In a 24 V holding brake, this is the moving plate: springs push it against a friction ring, and a coil pulls it back 0.25 mm. Angles run anticlockwise from the horizontal, seen from the magnet; sizes are about the shaft axis.

The magnet's poles are rings of 30 to 54 mm and 76 to 103 mm; the plate must carry 1.4 mWb from one to the other. Six springs of 105 N press on a 90 mm circle, every 60° from 15°. The friction ring is 58 to 82 mm and turns the plate with up to 8 N m. Three posts, 7.9 mm thick, on a 92 mm circle at 45°, 165° and 285°, must guide it and take that torque; 0.15° of rocking is allowed.

The shaft, up to 26 mm thick, runs through the plate. A hub up to 44 mm across reaches 0.55 mm past the friction face. A cable duct 9.9 mm wide passes at 90°, from 43.6 mm outwards. The housing bore is 105 mm. 3,000 a year, at 105 °C.

The plate is both flux path and pressure plate, so it is mild steel, S235, laser-cut from 8 mm plate, faced to 6 mm and ground on both faces to 5.8 mm. Rolled 6 mm plate may come over 0.2 mm thin, which would leave nothing to grind. The flux is densest at the edge of the inner pole: 1.4 mWb / (π x 54 x 5.8 mm²) = 1.4 T. A 4 mm plate would reach 2.1 T and saturate.

It is 103 mm across, to cover the outer pole, with a 30 mm bore. Three holes are reamed to 8 mm. Their 0.1 mm of play on the posts allows 0.12° of rocking, and each post takes about 58 N.

A recess 46 mm across and 1.5 mm deep clears the hub by 0.95 mm. A notch 11 mm wide, open at the rim, passes the cable duct. The steel is left bare, so no coating changes the ground faces.

The model, in CadQuery:

```python
"""Armature. Its three reamed holes ride on the posts (SPACER in the names below), which take the braking torque; the recess clears the hub.
The friction face is at z = 0, and z points to the magnet."""

import cadquery as cq

BRAKE_BORE = 30
ARMATURE_T = 5.8
PLATE_D = 103
RECESS_D, RECESS_DEPTH = 46, 1.5
GUIDE_HOLE = 8
SPACER_PCD = 92
LEAD_NOTCH = 11
LEAD_NOTCH_UP = 43


def notched_plate(bore):
    """The plate's outline; the notch passes the cable duct."""
    notch = (
        cq.Workplane("XY")
        .box(LEAD_NOTCH, 20, ARMATURE_T, centered=(True, False, False))
        .edges("|Z")
        .fillet(1)
        .translate((0, LEAD_NOTCH_UP, 0))
    )
    return cq.Workplane("XY").circle(PLATE_D / 2).circle(bore / 2).extrude(ARMATURE_T).cut(notch)


recess = cq.Workplane("XY").circle(RECESS_D / 2).extrude(RECESS_DEPTH)
spacer_holes = (
    cq.Workplane("XY")
    .polarArray(SPACER_PCD / 2, 45, 360, 3)
    .circle(GUIDE_HOLE / 2)
    .extrude(ARMATURE_T)
)

result = notched_plate(BRAKE_BORE).cut(recess).cut(spacer_holes)
```
